This is the container of a single-use vial that sits between two light detectors while its liquid sample is counted. 20 million a year. Heights are from the bench.

- Hold 20 mL in the full-width part; pass light evenly all round; add almost no radioactivity.
- Body 27 to 28 mm across. The rim stands at 56 to 57 mm.
- Neck to 22-400: crests 21.49 to 21.89 mm, roots 19.35 to 19.76, one right-hand start, pitch 3.175, thread starting 0.56 to 1.32 below the rim, shoulder 9.04 to 9.80 below it.
- A soft sealing disc, 19.7 mm across, is pressed on the rim with up to 340 N, at 1.6 N·m on the cap. The cap's skirt reaches 7.3 mm below the rim at the usual 1.0 N·m, and stays under 8.6 mm however hard the disc is squeezed.
- Pass a 12 mm nozzle.
- With a 4 g cap on, its mass centred at rim height, weigh under 20 g and stand on a 10° slope.
- Toluene, water and ethanol; -20 to 60 °C.

Volume inside a fixed outline decides this part. A 27 mm body with a 1.0 mm wall holds 20.4 mL below the shoulder's curve; a 1.5 mm wall would hold 18.6 mL. Drawn tube gives that thin wall evenly and without a seam, so the vial is necked, threaded and bottomed from tube, then annealed. Borosilicate 3.3, with potassium limited, resists the solvents and keeps the background low.

The rim is at 57 mm. The neck is 19.5 mm at the roots, with a 21.7 mm band for the thread, and the shoulder starts 9.4 mm down, below the skirt's reach. A 16.5 mm bore clears the nozzle and leaves a 1.5 mm wall. Under 340 N that 85 mm² ring carries 4 MPa. Its edges are rounded to 0.5 mm so that they don't cut the disc.

The base is hollow by 0.5 mm and stands on a ring 21 mm across. With the capped centre of mass about 35.5 mm up, it tips near 16°. Heel and shoulder are rounded inside and out, which keeps the wall even.

The part in FreeCAD (millimetres):

```python
"""Vial."""

import FreeCAD as App
import Part
from FreeCAD import Vector
from math import radians, sin, tan

THREAD_D = 21.7
ROOT_D = 19.5
FINISH_H = 9.4  # rim to shoulder
LIP_H = 1.1  # rim to the start of the thread
THREAD_H = 6.5
FLANK_H = 0.6
FLANK_R = 0.4
BODY_D = 27
WALL = 1.0
HEIGHT = 57
BORE_D = 16.5
RIM_R = 0.5
NECK_R = 1.5
SHOULDER_ANGLE = 40
SHOULDER_R = 3.5
HEEL_R = 3
PUNT_D = 19  # the base is hollow, so that it stands on a ring
PUNT_H = 0.5
PUNT_R = 15
NECK_Z = HEIGHT - FINISH_H
THREAD_TOP = HEIGHT - LIP_H
THREAD_FOOT = THREAD_TOP - THREAD_H
SLOPE = tan(radians(SHOULDER_ANGLE))
SHOULDER_Z = NECK_Z - (BODY_D - ROOT_D) / 2 * SLOPE
INNER_SHOULDER_Z = SHOULDER_Z - WALL * tan(radians(45 - SHOULDER_ANGLE / 2))
INNER_NECK_Z = INNER_SHOULDER_Z + ((BODY_D - BORE_D) / 2 - WALL) * SLOPE
VIAL_OUTSIDE = [
    (0, PUNT_H), (PUNT_D / 4, PUNT_H, PUNT_R), (PUNT_D / 2, 0, PUNT_R), (BODY_D / 2, 0, HEEL_R),
    (BODY_D / 2, SHOULDER_Z, SHOULDER_R), (ROOT_D / 2, NECK_Z, NECK_R),
    (ROOT_D / 2, THREAD_FOOT, FLANK_R), (THREAD_D / 2, THREAD_FOOT + FLANK_H, FLANK_R),
    (THREAD_D / 2, THREAD_TOP - FLANK_H, FLANK_R), (ROOT_D / 2, THREAD_TOP, FLANK_R),
    (ROOT_D / 2, HEIGHT, RIM_R)]
VIAL_INSIDE = [
    (0, PUNT_H + WALL), (PUNT_D / 4, PUNT_H + WALL, PUNT_R), (PUNT_D / 2, WALL, PUNT_R),
    (BODY_D / 2 - WALL, WALL, HEEL_R - WALL), (BODY_D / 2 - WALL, INNER_SHOULDER_Z, SHOULDER_R - WALL),
    (BORE_D / 2, INNER_NECK_Z, NECK_R + WALL), (BORE_D / 2, HEIGHT, RIM_R)]


def half_section(outside, inside):
    """The wall between two lines of corners, with its radii."""
    corners = outside + inside[::-1]
    points = [Vector(corner[0], 0, corner[1]) for corner in corners]
    edges = []
    start = end = points[0]
    for i in range(1, len(corners)):
        point = points[i]
        if len(corners[i]) == 3:
            radius = corners[i][2]
            back = (points[i - 1] - point).normalize()
            ahead = (points[(i + 1) % len(points)] - point).normalize()
            half_angle = back.getAngle(ahead) / 2
            setback = radius / tan(half_angle)
            arc_start = point + back * setback
            arc_end = point + ahead * setback
            arc_middle = point + (back + ahead).normalize() * (radius / sin(half_angle) - radius)
            edges.append(Part.LineSegment(end, arc_start).toShape())
            edges.append(Part.Arc(arc_start, arc_middle, arc_end).toShape())
            end = arc_end
        else:
            edges.append(Part.LineSegment(end, point).toShape())
            end = point
    edges.append(Part.LineSegment(end, start).toShape())
    return Part.Face(Part.Wire(edges))


vial = half_section(VIAL_OUTSIDE, VIAL_INSIDE).revolve(Vector(0, 0, 0), Vector(0, 0, 1), 360)

result = vial
Part.show(result)
```
